- Presses the roots of four quadcopter arms, each 5 mm thick, down on a lower deck, and forms the floor under the circuit boards.
- Measured from the centre of the board pattern, x aft, in mm:
  - board screws M3 at (±15.25, ±15.25), each with a thin nut on this part;
  - arm screws M3 that go on into 6 mm posts: (-34.5, ±12.5), (26.5, ±19);
  - arm screws M3 that end here, in press nuts with a 4.2 mm shank and a 6.3 mm head: (-26.5, ±19), (34.5, ±12.5).
- The lower board's underside is 2.3 mm above this part. Solder joints stick out below it at (23, ±7.5) and (24, ±2.5).
- Each arm lifts with 7.5 N, 76.6 mm outside the clamped edge; its root reaches 23.4 mm inward from there, measured on the arm's axis.
- Dry use; crashes are frequent.
- Yearly need: 2,000.

An arm that lifts at its tip pivots on this plate's edge. With 7.5 N at 76.6 mm and 23.4 mm of root behind the edge, the edge is pushed up with roughly 7.5 x 100 / 23.4 = 32 N. The arm screws stand close behind it, so 2.5 mm phenolic laminate is enough. It is routed, like any flat plate at this volume.

The plate is only as large as the joint: 82 mm long at most and 48 mm wide. The outline swells round the outer screws and leaves 2.9 mm of laminate outside the press-nut holes at y = ±19.

Screws that pass through get 3.1 mm holes, so that they also locate the plate. The four press nuts get 4.2 mm.

A slot of 7 x 22 mm across the plate at x = 23 lies under all four solder joints, so they hang over air. A square window in the middle, standing on its corner, saves weight.

The model, in build123d:

```python
"""Clamp plate."""

from build123d import *

PLATE = 2.5
FIT_HOLE = 3.1  # close holes in the lower plates and the arms: their screws locate them
PRESS_NUT_HOLE = 4.2
ROOT_A, ROOT_B = (34.5, 12.5), (26.5, 19)  # the two screws of an arm's root
STACK = 30.5  # standard flight stack pattern, M3
JOINT_WINDOW = (22, 7)  # in the clamp plate, under the solder joints of battery leads and capacitor
CLAMP_EDGE = [(-37, 0, 10), (-41, 9, 4), (-39, 18, 6), (-31, 24, 4), (-22, 24, 4), (-13, 19, 15),
              (13, 19, 15), (22, 24, 4), (31, 24, 4), (39, 18, 6), (41, 9, 4), (37, 0, 10)]
CLAMP_MIDDLE = [[(-12, 0, 2), (0, 12, 2), (12, 0, 2), (0, -12, 2)]]
POWER_PAD = (23, 7.5)


def pair(x, y):
    return [(x, -y), (x, y)]


def four(x, y):
    return pair(-x, y) + pair(x, y)


SHORT_POSTS = pair(-ROOT_A[0], ROOT_A[1]) + pair(*ROOT_B)
PRESS_NUTS = pair(-ROOT_B[0], ROOT_B[1]) + pair(*ROOT_A)
STACK_HOLES = four(STACK / 2, STACK / 2)


def rounded(corners, plane=Plane.XY):
    """A face through corners (x, y, radius)."""
    with BuildSketch() as sketch:
        with BuildLine():
            Polyline(*[c[:2] for c in corners], close=True)
        make_face()
        for x, y, radius in corners:
            if radius:
                fillet(sketch.vertices().sort_by_distance((x, y, 0))[0], radius)
    face = sketch.sketch.face()
    return plane * (face if face.normal_at().Z > 0 else -face)


def flipped(corners):
    return [(x, -y, r) for x, y, r in reversed(corners)]


def whole(half):
    """Both halves of an outline that starts and ends on the middle line."""
    return [c for c in half + flipped(half[1:-1]) if c[1] or c[2]]


def windows(pairs, middle):
    return [rounded(w) for w in middle + pairs + [flipped(w) for w in pairs]]


with BuildPart() as plate:
    extrude(rounded(whole(CLAMP_EDGE)), PLATE)
    extrude(windows([], CLAMP_MIDDLE), PLATE, mode=Mode.SUBTRACT)
    with BuildSketch():
        with Locations((POWER_PAD[0], 0)):
            SlotOverall(*JOINT_WINDOW, rotation=90)
    extrude(amount=PLATE, mode=Mode.SUBTRACT)
    with Locations(SHORT_POSTS + STACK_HOLES):
        Hole(FIT_HOLE / 2)
    with Locations(PRESS_NUTS):
        Hole(PRESS_NUT_HOLE / 2)

result = plate.part
```
